- Last pinion of a servo's gear train: it turns the output wheel, and is the most heavily loaded of its kind.
- It runs loose on a fixed steel pin of 0.98 mm. Datum: the pin's axis and the underside of this gear, z up.
- Output wheel: aluminium, 31 teeth, module 0.3, 20 degrees, shift −0.55, centre 5.85 mm away, z 2.0 to 5.2.
- Driving wheel: aluminium, 1.5 mm thick from z 0, to be fixed on this pinion. Its hole has a 2.3 mm core, with keyways out to 2.8 mm that copy the pinion's teeth.
- End faces: another gear at z −0.1, the case at z 5.4.
- Torque 65 mN m stalled, with 51 N on the teeth; about 320 rpm when free. Greased.
- A loose bore spoils the mesh, so play on the pin counts. 200,000 a year.

With 5.85 mm centres, 39 teeth less the wheel's 31 leaves 8. Shifted out by 0.55 they escape undercut, which needs 0.53, and the centres stay true. The tips are 3.24 mm across.

Brass runs well against aluminium and on the steel pin, and C360 turns and hobs quickly from rod. The load is near its limit: I estimate 266 MPa at the tooth roots against a yield of about 310, to be tested. So the teeth cover the output wheel's full 3.2 mm.

The length is 5.3 mm, which leaves 0.1 mm at each end. Over the lowest 1.5 mm the teeth are turned down to 2.81 mm. This stub presses into the keyways, and the full teeth above form a shoulder on the wheel. Its eight keys carry the torque at about 20 MPa.

The bore is 1.0 mm, drilled and gauged to H9, for 0.02 to 0.045 mm of play. It leaves 0.49 mm under the roots.

The part in build123d (millimetres):

```python
"""Third pinion."""

import math
from build123d import *

MODULE = 0.3
PRESSURE_ANGLE, SHIFT, BACKLASH = 20, 0.55, 0.015  # pinions are shifted out and wheels in; the backlash comes off each tooth
PINION_3 = 8
TIP_RELIEF = 0.09  # off each pinion's diameter, for a land at the tips
WHEEL_3_T = 1.5
PINION_3_L = 5.3
STUB_STEP = 0.22
STUB_PRESS = 0.01
PIN_BORE = 1.0
LEAD_IN, BORE_LEAD_IN = 0.1, 0.05


def shift_of(teeth):
    return SHIFT if teeth <= PINION_3 else -SHIFT


def tip_d(teeth):
    return MODULE * (teeth + 2 + 2 * shift_of(teeth)) - (TIP_RELIEF if teeth <= PINION_3 else 0)


def seat_d(teeth):
    """Over a pinion's topped teeth, in its wheel."""
    return round(tip_d(teeth) - 2 * STUB_STEP, 1)


def gear_outline(teeth, play=0.0):
    """Involute teeth, with one of them on +x; play thickens each flank."""
    alpha, shift, outside = math.radians(PRESSURE_ANGLE), shift_of(teeth), tip_d(teeth)
    base, root, beyond = MODULE * teeth / 2 * math.cos(alpha), MODULE * (teeth / 2 - 1.25 + shift), outside / 2 + 0.01
    half_tooth = (math.pi / 2 + 2 * shift * math.tan(alpha) + (2 * play - BACKLASH) / MODULE) / teeth + math.tan(alpha) - alpha

    def flank(r, side):
        roll = math.acos(min(base / r, 1))
        angle = side * (math.pi / teeth - half_tooth + math.tan(roll) - roll)
        return r * math.cos(angle), r * math.sin(angle)

    foot = max(base, root)
    radii = [foot + (beyond - foot) * (k / 4) ** 1.5 for k in range(5)]
    with BuildSketch() as gap:
        with BuildLine():
            for side in (1, -1):
                Spline(*[flank(r, side) for r in radii])
                if root < base:
                    Line(flank(root, side), flank(base, side))
            ThreePointArc(flank(root, 1), (root, 0), flank(root, -1))
            ThreePointArc(flank(beyond, 1), (beyond, 0), flank(beyond, -1))
        make_face()
    with BuildSketch() as outline:
        Circle(outside / 2)
        with PolarLocations(0, teeth, start_angle=180 / teeth):
            add(gap.sketch, mode=Mode.SUBTRACT)
    return outline.sketch


teeth = PINION_3
length = PINION_3_L
bore = PIN_BORE
seat_l = WHEEL_3_T

with BuildPart() as part:
    extrude(gear_outline(teeth), length)
    if seat_l:
        stub = (seat_d(teeth) + STUB_PRESS) / 2
        with BuildSketch(Plane.XZ):
            Polygon((stub - LEAD_IN, 0), (tip_d(teeth), 0), (tip_d(teeth), seat_l), (stub, seat_l), (stub, LEAD_IN), align=None)
        revolve(axis=Axis.Z, mode=Mode.SUBTRACT)
    with Locations(Rot(X=180)):
        CounterSinkHole(bore / 2, bore / 2 + BORE_LEAD_IN, length, 90)

result = part.part
```
